Carry the drive of a spinning mop pad. Datum: pad axis, floor.

Along −y lie the output gear, 33 mm across, at 0, gears of 26 mm on 2 mm pins at 19.8 and 36, and the motor at 52.2, face down on z 41.5: boss 6.4, two M3 17 apart in x. Gears hang below; their cover closes at z 24.5, with four 2.2 mm thread-forming screws at (±19.7, −10) and (±17.3, −42.2). The output runs in a 6700 bearing, 15 × 4, at z 39.5 to 43.5.

The drive turns on a 6 mm sleeve at (−20.2, −55.4), z 30 to 48, in two bushes 8 outside and 6 long. On one of the two, a cam pushes at x −14, z 50 to 53, and a spring hooks on at (−17.3, −42.2), z 63.

A lift frame sits at z 55 on (±9.9, −35.5). Its 3 mm guide rod stands at (11, −17.5); its screw tip passes (0, −25).

Stall torque 1.3 N m; the pad's spring pushes up with 2.8 N. Damp. 400,000 a year.

Gears, pivot and lift must keep their places to each other, so one moulding holds them all. PA6 with 30% glass is stiff enough for the gear centres at 1.3 N m.

Below z 41.5 it is a cup with a 2 mm floor and 1.6 mm walls, which shields the gears from drips. The bearing sits in eight crush ribs, and the gear pins press into bosses.

The pivot is a tube 18 mm high beside the motor, with a bush in each end. The pad is 59 mm away, so 2.8 N tilts the case with 165 N mm. The bushes, 12 mm apart, take 14 N each.

On top stand a fin for the cam, a post for the spring and two screw bosses for the lift frame. The rod presses 5 mm deep beside them. The drive that stays still doesn't need fin and post, but with them one mould serves both.

CAD program (FreeCAD, mm):

```python
"""Mop case, with the floor at z = 0.

The gear case is drawn upside down, with the motor's face on z = 0, the gears above it and the motor toward +x. MOP_BOX turns it over into its place.
"""

import FreeCAD as App
import Part
from FreeCAD import Vector
from math import acos, atan2, cos, degrees, dist, radians, sin, tan

SIDES = (1, -1)  # to both sides of the line of gears
DRAFT = 0.6
SMALL = 2.2  # thread-forming screws
PILOT = {SMALL: 1.75}
MODULE = 0.6
PINION_TEETH = 12
CLUSTER_TEETH = 42
OUTPUT_TEETH = 54
STAGE = MODULE * (PINION_TEETH + CLUSTER_TEETH) / 2
LAST_STAGE = MODULE * (PINION_TEETH + OUTPUT_TEETH) / 2
LAYERS = (12, 7.5, 3)  # undersides of the gear wheels, from the output on
CASE_FLOOR, CASE_RIM, CASE_HEIGHT, CASE_WALL, CASE_EAR, EAR_D = 2, 17, 19, 1.6, 8, 5.4
MOTOR_ROOM = 27  # the chamber's diameter at the motor's end
GEAR_PIN, GEAR_PIN_LENGTH = 2, 18
BEARING_BORE, BEARING_D, BEARING_WIDTH = 10, 15, 4  # ball bearing 6700
SEAT_D, SEAT_LIP = 18.6, 1.2
MOTOR_BOSS = 6.4
MOTOR_SCREWS = 17
LONG_TRAIN = dict(clusters=(LAST_STAGE, LAST_STAGE + STAGE), room=35)  # 55 : 1
DRIVE_Z = 41.5  # the motor's face, above the floor
MOP_PIVOT = (-20.2, -55.4)
PIVOT_Z = 30
PIVOT_TOP = 48
PIVOT_BUSH = (6, 8, 6)
FIN_X = -14
FIN_TOP = 54
MOP_HORN = (-17.3, -42.2)
POST_TOP = 75.8
LIFT_SCREW = (0, -25)
LIFT_ROD = (11, -17.5)
FRAME_POSTS = [(-9.9, -35.5), (9.9, -35.5)]
FRAME_Z = 55
ROD_Z = 36.5


def polar(radius, angle, about=(0, 0)):
    return about[0] + radius * cos(radians(angle)), about[1] + radius * sin(radians(angle))


def inset(start, end, draft=DRAFT):
    """How far a drafted side moves inward from start to end."""
    return abs(end - start) * tan(radians(draft))


def discs(d, points, start, end, draft=DRAFT):
    """Round solids: true to size at start, and narrowing toward end by the draft."""
    height, way = abs(end - start), Vector(0, 0, end - start)
    solids = []
    for x, y in points:
        base = Vector(x, y, start)
        if draft:
            solids.append(Part.makeCone(d / 2, d / 2 - inset(start, end, draft), height, base, way))
        else:
            solids.append(Part.makeCylinder(d / 2, height, base, way))
    return solids


def holes(d, points, start, end):
    return discs(d, points, start, end, 0)


def link_wire(a, d_a, b, d_b, z):
    """Two circles and the tangents between them."""
    way = degrees(atan2(b[1] - a[1], b[0] - a[0]))
    spread = degrees(acos((d_a - d_b) / 2 / dist(a, b)))
    near = [Vector(*polar(d_a / 2, way + turn, a), z) for turn in (spread, 180, -spread)]
    far = [Vector(*polar(d_b / 2, way + turn, b), z) for turn in (-spread, 0, spread)]
    return Part.Wire([
        Part.Arc(*near).toShape(),
        Part.makeLine(near[2], far[0]),
        Part.Arc(*far).toShape(),
        Part.makeLine(far[2], near[0]),
    ])


def link(a, d_a, b, d_b, start, end):
    """A drafted solid on the outline of two circles and their tangents."""
    less = 2 * inset(start, end)
    return Part.makeLoft([link_wire(a, d_a, b, d_b, start), link_wire(a, d_a - less, b, d_b - less, end)], True, True)


def rect_wire(x0, x1, y0, y1, z):
    return Part.makePolygon([Vector(x0, y0, z), Vector(x1, y0, z), Vector(x1, y1, z), Vector(x0, y1, z), Vector(x0, y0, z)])


def motor_place(train):
    return train["clusters"][-1] + STAGE


def case_solid(train, grow, start, end):
    return link((0, 0), train["room"] + 2 * grow, (motor_place(train), 0), MOTOR_ROOM + 2 * grow, start, end)


def case_screws(train):
    """Four ears, on the flanks of the case."""
    flank = lambda x: (train["room"] + (MOTOR_ROOM - train["room"]) * x / motor_place(train)) / 2 + CASE_WALL + 1.4
    return [(x, side * flank(x)) for x in (10, motor_place(train) - 10) for side in SIDES]


def motor_screws(train):
    return [(motor_place(train), side * MOTOR_SCREWS / 2) for side in SIDES]


def bearing_seat(shape, face):
    """The output's seat for a 6700 bearing, in a floor whose inner face is given."""
    seat, end = face - BEARING_WIDTH, face - BEARING_WIDTH - SEAT_LIP
    shape = shape.fuse(discs(SEAT_D, [(0, 0)], face, end))
    shape = shape.cut(holes(BEARING_BORE + 3, [(0, 0)], face, end))
    rib = Part.makeBox(1, 1, BEARING_WIDTH, Vector(BEARING_D / 2 + 0.46 - 0.5, -0.5, seat))
    crush_ribs = [rib.rotated(Vector(0, 0, 0), Vector(0, 0, 1), 45 * k) for k in range(8)]
    room = Part.makeCylinder((BEARING_D + 0.3) / 2, BEARING_WIDTH, Vector(0, 0, seat)).cut(crush_ribs)
    shape = shape.cut(room)
    return shape.cut(Part.makeCone(BEARING_D / 2 - 0.2, BEARING_D / 2 + 0.5, 0.7, Vector(0, 0, face - 0.7)))


def gear_case(train):
    """The cup that carries the motor and the gear pins."""
    shape = case_solid(train, CASE_WALL, CASE_RIM, 0)
    shape = shape.fuse(discs(EAR_D, case_screws(train), CASE_RIM, CASE_RIM - CASE_EAR))
    shape = shape.cut(case_solid(train, 0, CASE_RIM, CASE_FLOOR))
    shape = shape.cut(holes(PILOT[SMALL], case_screws(train), CASE_RIM, CASE_RIM - CASE_EAR))
    for x, layer in zip(train["clusters"], LAYERS[1:]):
        shape = shape.fuse(discs(4.8, [(x, 0)], CASE_FLOOR, layer - 0.2))
        shape = shape.cut(holes(GEAR_PIN - 0.02, [(x, 0)], CASE_HEIGHT - GEAR_PIN_LENGTH, layer))
    shape = bearing_seat(shape, CASE_FLOOR)
    shape = shape.cut(holes(MOTOR_BOSS + 0.1, [(motor_place(train), 0)], 0, CASE_FLOOR))
    shape = shape.cut(holes(3.3, motor_screws(train), 0, CASE_FLOOR))
    return shape.removeSplitter()


MOP_BOX = App.Placement(Vector(0, 0, DRIVE_Z), App.Rotation(Vector(1, -1, 0), 180))  # within a mop drive

motor = (0, -motor_place(LONG_TRAIN))
case = gear_case(LONG_TRAIN).transformed(MOP_BOX.toMatrix())

web = link(motor, 4.2, MOP_PIVOT, 4, PIVOT_Z, DRIVE_Z)
web = web.cut(Part.makeCylinder((MOTOR_ROOM + 1.6) / 2, DRIVE_Z - PIVOT_Z + 2, Vector(*motor, PIVOT_Z - 1)))
case = case.fuse(web)
case = case.fuse(discs(PIVOT_BUSH[1] + 4.4, [MOP_PIVOT], PIVOT_Z, PIVOT_TOP))

# a running bore, drawn from both ends to a waist of that size
for stop in (PIVOT_Z, PIVOT_TOP):
    case = case.cut(discs(PIVOT_BUSH[0] + 0.8, [MOP_PIVOT], (PIVOT_Z + PIVOT_TOP) / 2, stop, -DRAFT))
for end, way in ((PIVOT_Z, 1), (PIVOT_TOP, -1)):  # a bush at each end takes the pad's tilting moment
    seat = PIVOT_BUSH[1] / 2 - 0.02
    base, inward = Vector(*MOP_PIVOT, end), Vector(0, 0, way)
    case = case.cut(Part.makeCylinder(seat, PIVOT_BUSH[2], base, inward))
    case = case.cut(Part.makeCone(seat + 0.4, seat, 0.4, base, inward))

# the swing cam bears here
x0, x1, y0, y1 = FIN_X, FIN_X + 2.2, MOP_HORN[1] + 5.5, 9
less = inset(DRIVE_Z, FIN_TOP)
fin = Part.makeLoft([
    rect_wire(x0, x1, y0, y1, DRIVE_Z),
    rect_wire(x0 + less, x1 - less, y0 + less, y1 - less, FIN_TOP),
], True, True)
case = case.fuse(fin)

case = case.fuse(discs(4.4, [MOP_HORN], DRIVE_Z - CASE_RIM + CASE_EAR, POST_TOP))
case = case.fuse(discs(6.6, [LIFT_ROD], DRIVE_Z - CASE_FLOOR, ROD_Z - 1.5))
case = case.cut(holes(2.97, [LIFT_ROD], DRIVE_Z, ROD_Z))
case = case.cut(holes(3.4, [LIFT_SCREW], DRIVE_Z, DRIVE_Z - CASE_FLOOR))  # for the lead screw's tip

# bosses for thread-forming screws, from their root up to the face that the screw enters
case = case.fuse(discs(2 * SMALL + 0.2, FRAME_POSTS, FRAME_Z, DRIVE_Z, -DRAFT))
case = case.cut(holes(PILOT[SMALL], FRAME_POSTS, FRAME_Z, FRAME_Z - 8))

result = case.removeSplitter()
Part.show(result)
```
